Two of these brackets tie a kettle's swinging wire handle to its shoulder, so 40,000 are needed a year. Take heights from the stove and distances from the kettle's vertical axis.

- The shoulder is a 70 mm arc centred 50.5 mm out and 92 mm up, turned about the axis.
- Three 3.5 mm rivets hold the bracket: one 100 mm out and 141.5 mm up in the middle plane, two 88.9 mm out, 14.9 mm to either side and 149.7 mm up.
- The handle turns about a horizontal line pointing outward, 167.5 mm up. It is 5.5 mm wire. Its upright shank has its outer face 81.3 mm out, then bends outward through the bracket on a 6 mm middle-line radius.
- The shank presses outward with about 24 N and must rub on a flat face.
- Worst lift is 100 N per bracket.
- Steam and splashes reach it, and hands brush against it.

A flat upright tab and a curved foot do the two jobs. Both come from one piece of 2 mm DC01 steel: outline and rivet holes are cut flat, one hit forms it, and a side punch then makes the pivot hole. Tumbling takes off the edges, and black zinc protects it.

The pivot hole is 9 mm, much larger than the wire, because the wire is still bending as it passes through. Over the tab's thickness it takes up 8.7 mm of height. A tighter hole would hold the shank off the tab.

The tab is 18 mm wide, which leaves 4.5 mm beside the hole: 100 N over 2 × 2 × 4.5 mm² is under 6 MPa. Bending towards the upper rivets is the larger load: lift and preload together give at most (100 N × 6.6 mm + 24 N × 25 mm) over 12 mm³, or 105 MPa.

The foot spreads into three rounded lobes, one round each rivet, and follows the shoulder in both directions. The tab's top is arched, with an oval edge.

The part in CadQuery (millimetres):

```python
"""Ear."""

import math
import cadquery as cq

BODY_R = 120.5
BELLY_Z = 92
SHOULDER_R = 70
SHOULDER = (BODY_R - SHOULDER_R, BELLY_Z)  # centre of the shoulder's arc
EAR_T, EAR_BEND_R, TAB_R, FOOT_LEAN = 2, 3, 9, 38
TAB_EDGE = 1.5  # the top of the tab is coined to an oval edge this high
FOOT_AXIS_Z = 12  # curved about the line along x at this height, the foot lies on the shoulder and the tab stays flat
EAR = [(-35, TAB_R, 1), (-11, TAB_R, 2), (-11.5, 14.5, 2), (-13.5, 17, 1), (-6.5, 23, 10), (5.5, 19, 8),
       (4, 7.5, 1), (16.5, 8.5, 7.5)]  # half of the outline: down, across, corner radius
PIVOT_Z, PIVOT_HOLE = 167.5, 9
RIVETS = [(45, 0), (34.5, 9.5), (34.5, -9.5)]  # degrees down the shoulder and round the body
RIVET_HOLE = 3.7
BAIL_D = 5.5
LEG = [(49.5, 8, -60), (2.5, 8, 32), (17, 42, -104), (5.5, 20, 42), (18.5, 6, 90)]  # the last straight lies against the ear


def on_shoulder(down, around, lift=0):
    """A place on the shoulder, with z pointing out of the metal."""
    return (cq.Location((0, 0, 0), (0, 0, 1), around)
            * cq.Location((SHOULDER[0], 0, SHOULDER[1]))
            * cq.Location((0, 0, 0), (0, 1, 0), down)
            * cq.Location((0, 0, SHOULDER_R + lift)))


def bail_reach(bends):
    """How far out the bail's middle line gets, from the middle of the grip through these bends."""
    x, way = 0, 0
    for straight, radius, angle in bends:
        turned = way + angle
        x += straight * math.cos(math.radians(way))
        x += math.copysign(radius, angle) * (math.sin(math.radians(turned)) - math.sin(math.radians(way)))
        way = turned
    return x


def polar(centre, radius, angle):
    """A point on an arc in the XZ plane."""
    a = math.radians(angle)
    return (centre[0] + radius * math.cos(a), centre[1] + radius * math.sin(a))


TAB_X = bail_reach(LEG[:-1]) + BAIL_D / 2

# The bend between tab and foot touches the back of the tab and the shoulder
bend_r = EAR_BEND_R + EAR_T
bend_x = TAB_X + bend_r
bend = (bend_x, SHOULDER[1] + math.sqrt((SHOULDER_R + bend_r) ** 2 - (bend_x - SHOULDER[0]) ** 2))
turn = math.degrees(math.atan2(bend[1] - SHOULDER[1], bend[0] - SHOULDER[0]))
foot_end = 25
foot_mid = (turn + foot_end) / 2
tab_top = PIVOT_Z + 2 * TAB_R

# Down the tab, round the bend and along the shoulder, then back along the front
ear = (
    cq.Workplane("XZ")
    .moveTo(TAB_X, tab_top)
    .lineTo(TAB_X, bend[1])
    .threePointArc(polar(bend, bend_r, 180 + turn / 2), polar(bend, bend_r, 180 + turn))
    .threePointArc(polar(SHOULDER, SHOULDER_R, foot_mid), polar(SHOULDER, SHOULDER_R, foot_end))
    .lineTo(*polar(SHOULDER, SHOULDER_R + EAR_T, foot_end))
    .threePointArc(polar(SHOULDER, SHOULDER_R + EAR_T, foot_mid), polar(SHOULDER, SHOULDER_R + EAR_T, turn))
    .threePointArc(polar(bend, EAR_BEND_R, 180 + turn / 2), polar(bend, EAR_BEND_R, 180))
    .lineTo(TAB_X + EAR_T, tab_top)
    .close()
    .revolve(30, (0, FOOT_AXIS_Z, 0), (1, FOOT_AXIS_Z, 0))
    .rotate((0, 0, FOOT_AXIS_Z), (1, 0, FOOT_AXIS_Z), -15)
)

# three lobes and the tab
corners = EAR + [(down, -across, radius) for down, across, radius in reversed(EAR)]
foot_plane = cq.Plane(on_shoulder(FOOT_LEAN, 0, -10))
outline = cq.Workplane(foot_plane).polyline([c[:2] for c in corners]).close().extrude(50)
for down, across, radius in corners:
    middle = foot_plane.toWorldCoords((down, across, 25)).toTuple()
    outline = outline.edges(cq.selectors.NearestToPointSelector(middle)).fillet(radius)
ear = ear.intersect(outline)

# the tab's arched top
edge = (
    cq.Sketch()
    .push([(0, 2 * TAB_R)])
    .rect(2 * EAR_T, 2 * TAB_R)
    .reset()
    .push([(0, TAB_R)])
    .ellipse(EAR_T / 2, TAB_EDGE, mode="s")
    .reset()
)
arch = (
    cq.Workplane("XY", origin=(TAB_X + EAR_T / 2, 0, PIVOT_Z - TAB_EDGE / 2))
    .placeSketch(edge)
    .revolve(180, (0, 0, 0), (1, 0, 0))
)
ear = ear.cut(arch)

pivot = (
    cq.Workplane("YZ", origin=(TAB_X + EAR_T / 2, 0, PIVOT_Z))
    .circle(PIVOT_HOLE / 2)
    .extrude(2 * EAR_T, both=True)
)
ear = ear.cut(pivot)

for place in RIVETS:
    rivet = cq.Workplane(cq.Plane(on_shoulder(*place))).circle(RIVET_HOLE / 2).extrude(2 * EAR_T, both=True)
    ear = ear.cut(rivet)

result = ear
```
